- Lies under a small spray pump. It holds the drive motor, covers the turning magnet, and presses the pump's wall upward against its chamber.
- Datum: chamber axis; z up, underside of the pump wall at z −22.
- Pump wall and chamber: matching screw holes at (±20, ±24). Pressure pushes the wall down with 450 N.
- Outlet spout: 8.2 mm, straight down through (0, 17).
- Motor: axis at (0, −6), front face at z −32, 8 mm centring boss, two M3 threads at x ±8 from its axis.
- Magnet: 24 mm disc on the motor's shaft, z −22.5 to −27, with an 8 mm hub down to −29.5.
- Flow meter, 60 g: top face at z −29, near edge at y 9.5, one screw a pump, at (−10, 22) on the right pump and (10, 22) on the left.
- A second pump stands 58 mm away in x.
- Pesticide splash. 16,000 a year.

One moulding can be flange, magnet cover and motor bracket at once. PP-GF30 resists the chemical and is stiff enough for the clamping.

The flange is 2.5 mm thick and spreads four screws' pull over the pump wall; each carries 450 / 4 = 113 N. It is at most 53.6 mm wide, so two pumps fit side by side at 58 mm.

The cup under it is 27 mm across inside, tapering slightly with the draft, and leaves at least 1.3 mm round the magnet. Outside it is 31 mm across at the top. Its lowest 3 mm stand beside the flow meter and clear the meter's edge by only 0.1 mm, which moulding scatter and the meter's play can use up. The cup must be slimmed to 30 mm outside: that leaves a wall of 1.5 mm and clears the meter by 0.6 mm. It is 8 mm deep, so the magnet's hub clears the floor by 0.5 mm. The floor is 2 mm thick: an 8.2 mm hole centres the motor, and two screws go in from inside the cup before the magnet is fitted.

An 8.6 mm hole lets the spout through. Two bosses reach down to z −29 for the flow meter. Each pump uses only one of them, but with both present the same piece fits right and left.

The model, in CadQuery:

```python
"""Pump housing."""

import cadquery as cq

PUMP_FACE = -20
IMPELLER_Y = -6
SPOUT_Y = 17
SPOUT_END = -36
PUMP_SCREWS = [(x, y) for x in (-20, 20) for y in (-24, 24)]
PUMP_WALL_T = 2
DRIVE_DEPTH = 8
PUMP_MOTOR_SCREWS = [(-8, 0), (8, 0)]
METER_TOP = SPOUT_END + 7
METER_BOSSES = [(-10, 22), (10, 22)]

WALL_Z = PUMP_FACE - PUMP_WALL_T

pump_flange = (
    cq.Sketch()
    .polygon([(-25, -29), (25, -29), (26.8, 0), (25, 29), (-25, 29), (-26.8, 0), (-25, -29)])
    .vertices("<Y or >Y")
    .fillet(4)
    .reset()
    .vertices("<X or >X")
    .fillet(20)
    .reset()
)

housing = (
    cq.Workplane("XY", origin=(0, 0, WALL_Z))
    .placeSketch(pump_flange)
    .extrude(-2.5, taper=1)
    # impeller drive cup
    .pushPoints([(0, IMPELLER_Y)])
    .circle(31 / 2)
    .extrude(-(DRIVE_DEPTH + 2), taper=1)
    .pushPoints([(0, IMPELLER_Y)])
    .circle(27 / 2)
    .cutBlind(-DRIVE_DEPTH, taper=1)
    .pushPoints([(0, IMPELLER_Y)])
    .hole(8.2)
    .pushPoints([(x, IMPELLER_Y) for x, _ in PUMP_MOTOR_SCREWS])
    .hole(3.3)
    # flange screws and spout
    .pushPoints(PUMP_SCREWS)
    .hole(3.3)
    .pushPoints([(0, SPOUT_Y)])
    .hole(8.6)
    # meter bosses
    .copyWorkplane(cq.Workplane("XY", origin=(0, 0, WALL_Z - 2)))
    .pushPoints(METER_BOSSES)
    .circle(6.6 / 2)
    .extrude(METER_TOP - (WALL_Z - 2), taper=1)
    .copyWorkplane(cq.Workplane("XY", origin=(0, 0, METER_TOP)))
    .pushPoints(METER_BOSSES)
    .circle(2.4 / 2)
    .cutBlind(WALL_Z - METER_TOP, taper=0.5)
)

result = housing
```
